Three of these tie together the two end blocks of a spring cage, and each drive has two cages, so we need 1,200 a year. The blocks are hexagons, 30 mm across flats with faces 17.3 mm wide, and 12.5 mm thick. Their outer ends are 180 mm apart. Each has an M3 thread in the middle of the face. The compressed spring pushes the blocks' load of 186 N into the three ties as tension. Moving parts pass close by, so nothing should stand proud of the outside.

The tie only pulls, with 186 / 3 = 62 N, so a flat strip does the job: 5052 sheet, laser-cut to 180 by 14 mm. It ends flush with the blocks and stays inside their 17.3 mm faces.

Thickness comes from the screw heads, not the load. An M3 countersink is 1.7 mm deep, and 3 mm sheet takes it with metal to spare, so the heads lie flush. Even through the countersunk hole about 29 mm² remains, and the stress is near 2 MPa.

The two holes are 167.5 mm apart, at the middle of each block. The strip is the same end for end, so it cannot be fitted the wrong way up the cage.

CAD program (CadQuery, mm):

```python
"""Cage strip."""

import cadquery as cq

BLOCK_T = 12.5
CAGE_L = 180
STRIP_W = 14
STRIP_T = 3
CLEAR = {2.5: 2.9, 3: 3.4, 4: 4.5, 5: 5.5, 6: 6.6, 8: 9}

m = 3
x = (CAGE_L - BLOCK_T) / 2

result = (
    cq.Workplane("XY")
    .box(CAGE_L, STRIP_W, STRIP_T, centered=(True, True, False))
    .faces(">Z")
    .workplane(origin=(0, 0, STRIP_T))
    .pushPoints([(-x, 0), (x, 0)])
    .cskHole(CLEAR[m], 2.24 * m, 90)
)
```
